This link joins the two lowest joints of a bench robot arm, J1 vertical (z) and J2 horizontal (y). Their axes cross at the datum.

- J1's output flange: Ø73.98, 8 mm thick, top face at z = -113. Its rim has twelve M3 threads 4.4 mm below that face, at 22° pitch centred on -x, and a Ø4 key pin in their middle. A fixed cover band, Ø88.2 inside, surrounds it below the face; from 9.4 mm below the face a rib narrows it to Ø74.
- J2's drive enters from +y. Its Ø87 flange seats at y = 42 with sixteen M3 screws, evenly spaced on Ø81 from +z, and a Ø3 pin on the same circle, 11.25° from +z toward +x. Its body is Ø75; its cables reach y = -38.
- A band, Ø92 outside and Ø88.2 inside, covers y = 29 to 66.
- Cables pass from one joint to the other inside.
- Load: up to 130 N m about either axis when a brake closes.
- Used indoors beside people.
- 800 a year.

Two drives at right angles, with cables between them, call for a hollow elbow. A cutter can't reach round the inside of that bend, so I sand cast it in A356 on a core and machine only the two ends.

The wall is 3.6 mm and the outside about Ø92, level with the bands. There are no outside ribs or edges, because people may touch it.

At the bottom a collar, 9 mm deep with a 74.02 mm bore, slides over J1's flange and stops on a ledge. Twelve countersunk holes take the radial screws, and an open slot takes the key pin. The collar is Ø86 outside, so it passes under the band with 1.1 mm to spare.

J2's seat is a thick ring with a 75.02 mm bore and sixteen M3 threads 8 mm deep. Its outside is turned down to 87.8 mm, which leaves the band 0.2 mm all round. The body is scooped under J2's barrel.

The part in CadQuery (millimetres):

```python
"""Shoulder."""

import math
import cadquery as cq

SHOULDER_HEIGHT = 267
J1_AT, J2_AT = 154, 66
COLLAR, SHOULDER = 9, 3.5  # the moved link's collar, and the ledge that the output flange stops on
COLLAR_PITCH = 22  # degrees from screw to screw; the gap that is left spares the driver the link's limb
COLLAR_SCREW_AT = 4.4
COLLAR_SINK = 6.8
COLLAR_PIN_D = 4
COLLAR_SLOT_AT = 2
SEAT = 24
RIM = 10
BAND = 37
BAND_WALL = 1.9
BAND_PLAY = 0.2
FIT = 0.02

# the large joint module
SKIN_D = 92  # outside of links and band
BODY = 75  # gear and motor housing
MOUNT_SCREWS = 16
SCREWS = 12  # round the collar
NOSE = BODY - 1
MOUNT_PCD = BODY + 6
SPIGOT = SKIN_D - 2 * (BAND_WALL + BAND_PLAY)
COLLAR_D = SKIN_D - 6

SCREW_D, CLEAR, PITCH = 3, 3.4, 0.5
LEAD_IN = 0.5
WALL = 3.6  # cast wall
SHOULDER_ROWS = (
    (-46, -113, 46, -113, 46), (-46, -103, 46, -103, 46), (-46, -86, 46, -84, 46), (-47, -66, 34, -67, 45),
    (-48, -36, 23, -56, 45), (-49, -2, 20, -50, 46, 2.3, 2, 0.5), (-49, 47, 21, -46, 46.5, 2.5, 2, 0.5),
    (-2, 47, 24, -46, 46.5), (20, 46, 27, -46, 46), (29, 46, 29, -46, 46))
AROUND = 36
COLLAR_Z = J1_AT - SHOULDER_HEIGHT
MOUNT_DEPTH, PIN_D, PIN_DEPTH = 8, 3, 5


def turned(points, plane="XZ", origin=(0, 0, 0)):
    """A round piece about the plane's y axis, from (diameter, height) pairs."""
    return (
        cq.Workplane(plane, origin=origin)
        .polyline([(d / 2, z) for d, z in points])
        .close()
        .revolve(360, (0, 0, 0), (0, 1, 0))
    )


def ring(row):
    """The points of one section of a link, from its row in the side view."""
    out_u, out_v, in_u, in_v, half, out_n, in_n, widest, end_n = (*row, *(2, 2, 0.5, 2)[len(row) - 5:])
    mid_u, mid_v, points = in_u + (out_u - in_u) * widest, (out_v + in_v) / 2, []
    for k in range(AROUND):
        angle = math.radians(360 * k / AROUND)
        across, along = math.sin(angle), math.cos(angle)
        u, v, n, m = (out_u, out_v, out_n, end_n) if along > 0 else (in_u, in_v, in_n, 2)
        full = lambda power: (1 - abs(across) ** power) ** (1 / power)
        points.append(cq.Vector(half * across, mid_u + (u - mid_u) * full(n), mid_v + (v - mid_v) * full(m)))
    return points


def faired(rings, steps=4):
    """Sections at even steps on the smooth surface that the rings span, from the first to the last."""
    rings = [[a * 2 - b for a, b in zip(*rings[:2])], *rings, [a * 2 - b for a, b in zip(rings[-1], rings[-2])]]
    out = []
    for i in range((len(rings) - 3) * steps + 1):
        k = min(i // steps, len(rings) - 4)
        t = i / steps - k
        w = ((1 - t) ** 3 / 6, (3 * t**3 - 6 * t**2 + 4) / 6, (-3 * t**3 + 3 * t**2 + 3 * t + 1) / 6, t**3 / 6)
        out.append([a * w[0] + b * w[1] + c * w[2] + d * w[3] for a, b, c, d in zip(*rings[k:k + 4])])
    return out


def inset(sections, wall, past=1):
    """The same sections one wall further in; the two ends run past the mouths."""
    middle = lambda s: sum(s, cq.Vector()) * (1 / len(s))
    out, last = [], len(sections) - 1
    for i, points in enumerate(sections):
        center = middle(points)
        if i in (0, last):
            way = center - middle(sections[1 if i == 0 else -2])
            normal = (points[0] - center).cross(points[1] - center).normalized()
            out.append([p + (center - p).normalized() * wall + normal * math.copysign(past, normal.dot(way)) for p in points])
            continue
        normals = [
            (points[(k + 1) % AROUND] - points[k - 1]).cross(sections[i + 1][k] - sections[i - 1][k]).normalized()
            for k in range(AROUND)
        ]
        inward = math.copysign(wall, normals[0].dot(center - points[0]))
        out.append([p + n * inward for p, n in zip(points, normals)])
    return out


def lofted(sections):
    """The solid whose one smooth face runs through the sections, with flat ends."""
    closer = lambda s: [
        p for k in range(len(s))
        for p in (s[k], ((s[k] + s[k + 1 - len(s)]) * 9 - s[k - 1] - s[k + 2 - len(s)]) * (1 / 16))
    ]
    face = cq.Face.makeSplineApprox([[*closer(closer(s)), s[0]] for s in sections], tol=0.03, minDeg=3)
    ends = [cq.Face.makeFromWires(cq.Wire.assembleEdges([e])) for e in face.Edges() if e.IsClosed()]
    return cq.Workplane(obj=cq.Solid.makeSolid(cq.Shell.makeShell([face, *ends])))


sections = faired([ring(r) for r in SHOULDER_ROWS])
wall = SKIN_D - 3

# The ring that slides over a module's output flange
ledge, bore = NOSE - 6, NOSE + FIT
collar = turned(
    [(bore + 2 * LEAD_IN, -COLLAR), (COLLAR_D, -COLLAR), (COLLAR_D, 0.5), (wall, 0.5), (wall, 2 * SHOULDER),
     (ledge, SHOULDER - 0.2), (ledge, 0), (bore, 0), (bore, LEAD_IN - COLLAR)],
    "XZ", (0, 0, COLLAR_Z))

# The tapped rim that a module is screwed to
end, bore = -max(BAND, SEAT + RIM) - 6, BODY + FIT
seat = turned(
    [(bore + 2 * LEAD_IN, -SEAT), (SPIGOT, -SEAT), (SPIGOT, -BAND - 0.5), (wall, -BAND - 0.5),
     (wall, end), (wall - 6, end), (bore, -SEAT - RIM), (bore, -SEAT - LEAD_IN)],
    "XY", (0, J2_AT, 0))

# The hole of a countersunk screw, pointing out along x
sunk = turned(
    [(0, 0.05), (COLLAR_SINK + 0.1, 0.05), (CLEAR, (CLEAR - COLLAR_SINK) / 2), (CLEAR, -8), (0, -8)]
).rotate((0, 0, 0), (0, 1, 0), 90).val()
collar_screws = (
    cq.Workplane("XY", origin=(0, 0, COLLAR_Z - COLLAR_SCREW_AT))
    .polarArray(COLLAR_D / 2, 180 - (SCREWS - 1) / 2 * COLLAR_PITCH, COLLAR_PITCH, SCREWS, fill=False)
    .eachpoint(lambda loc: sunk.moved(loc), True)
)
collar_slot = (
    cq.Workplane("XY", origin=(-SKIN_D / 2, 0, COLLAR_Z - COLLAR_SLOT_AT - COLLAR))
    .box((SKIN_D - NOSE) / 2 + 1, COLLAR_PIN_D + FIT, COLLAR, centered=(False, True, False))
)

# A blind tapped hole down from z = 0: thread, three pitches of tap drill, and its point
core, depth = SCREW_D - PITCH, MOUNT_DEPTH + 3 * PITCH
tapped = turned(
    [(0, 0.1), (SCREW_D, 0.1), (SCREW_D, -MOUNT_DEPTH), (core, -MOUNT_DEPTH), (core, -depth), (0, -depth - 0.3 * core)]
).val()
mount = cq.Plane(origin=(0, J2_AT - SEAT, 0), xDir=(0, 0, 1), normal=(0, 1, 0))
mount_screws = (
    cq.Workplane(mount)
    .polarArray(MOUNT_PCD / 2, 0, 360, MOUNT_SCREWS)
    .eachpoint(lambda loc: tapped.moved(loc), True)
)
pin_angle = math.radians(180 / MOUNT_SCREWS)
mount_pin = (
    cq.Workplane(mount)
    .moveTo(MOUNT_PCD / 2 * math.cos(pin_angle), MOUNT_PCD / 2 * math.sin(pin_angle))
    .circle(PIN_D / 2)
    .extrude(-PIN_DEPTH)
)

result = (
    lofted(sections)
    .cut(lofted(inset(sections, WALL)))
    .union(collar)
    .union(seat)
    .cut(collar_screws)
    .cut(collar_slot)
    .cut(mount_screws)
    .cut(mount_pin)
)
```
